The camera of an underwater vehicle tilts 90° up and down inside a dry dome, driven by a small servo with up to 0.18 N m. This gear sits on the camera's cradle and meshes with the servo's gear: module 1, 32 teeth, 20° pressure angle, on a shaft 32 mm away.

It sits on the 4 mm shoulder of the cradle's pivot screw and must turn with the cradle, which offers a hole for a 2 mm tapping screw (head 3.8 mm across, 1.6 mm high) 9 mm from the pivot. Between the cradle's cheek and the fixed arm beside it there are 4.5 mm. The picture should not wobble by more than a degree, nobody will oil it, and we need 50 a year.

A 32 mm centre distance and a 32-tooth partner leave one answer for the teeth: 32 of module 1, a 1:1 drive. I hob them in acetal, which runs dry and quietly.

At the servo's peak the teeth carry 0.18/0.016 = 11 N. On a 4 mm wide tooth that is about 11/(4 × 1 × 0.36) = 8 MPa at the root, a small part of what acetal bears. The 4 mm width also leaves 0.5 mm to the fixed arm.

Each tooth is cut 0.08 mm thin. With a partner cut likewise, backlash is 0.16 mm, which at 16 mm radius is 0.6° of play at the camera.

The 4.05 mm bore centres the gear on the pivot's shoulder, and one screw 9 mm out makes it turn with the cradle. That screw's head sits in a counterbore 4.5 mm wide and 2 mm deep, 0.4 mm below the face, so it passes the arm freely.

The part in FreeCAD (millimetres):

```python
"""Tilt gear. Centred by the long pivot, and screwed tight to the cradle."""

import math
import FreeCAD as App
import Part
from FreeCAD import Vector

MODULE = 1
TEETH = 32
BACKLASH = 0.08
GEAR_T = 4
GEAR_SCREW_AT = 9
GEAR_SCREW_SINK = 2
PIVOT_BORE = 4.05
CLEAR = {2: 2.4, 3: 3.4, 4: 4.5, 5: 5.5, 8: 9}
SIDES = (-1, 1)


def polar(r, degrees):
    return Vector(r * math.cos(math.radians(degrees)), r * math.sin(math.radians(degrees)), 0)


def bore(d, depth, top):
    return Part.makeCylinder(d / 2, depth, top - UP * depth)


def spline(points):
    curve = Part.BSplineCurve()
    curve.interpolate(points)
    return curve.toShape()


UP = Vector(0, 0, 1)


def gear_face(phase):
    """Involute teeth of 20 degrees, the first at phase."""
    pitch_r = MODULE * TEETH / 2
    base_r, root_r, tip_r = polar(pitch_r, 20).x, pitch_r - 1.25 * MODULE, pitch_r + MODULE
    involute = lambda r: math.tan(a := math.acos(base_r / r)) - a
    half = lambda r: math.degrees((math.pi * MODULE / 2 - BACKLASH) / (2 * pitch_r) + involute(pitch_r) - involute(max(r, base_r)))
    flank = [(root_r, half(root_r) + 1)] + [(r, half(r)) for r in (pitch_r - 0.85 * MODULE, pitch_r - 0.4 * MODULE, pitch_r + 0.3 * MODULE, tip_r)]
    edges = []
    for a in (phase + k * 360 / TEETH for k in range(TEETH)):
        rise, fall = ([polar(r, a + s * h) for r, h in flank] for s in SIDES)
        edges += [
            spline(rise),
            Part.Arc(rise[-1], polar(tip_r, a), fall[-1]).toShape(),
            spline(fall),
            Part.LineSegment(fall[0], polar(root_r, a + 360 / TEETH - flank[0][1])).toShape(),
        ]
    return Part.Face(Part.Wire(edges))


GEAR_SINK = 4.5

gear = gear_face(0).extrude(UP * GEAR_T)
gear = gear.cut(Part.makeCylinder(PIVOT_BORE / 2, GEAR_T))
screw = Vector(GEAR_SCREW_AT, 0, GEAR_T)
gear = gear.cut(bore(CLEAR[2], GEAR_T, screw))
gear = gear.cut(bore(GEAR_SINK, GEAR_SCREW_SINK, screw))

result = gear
Part.show(result)
```
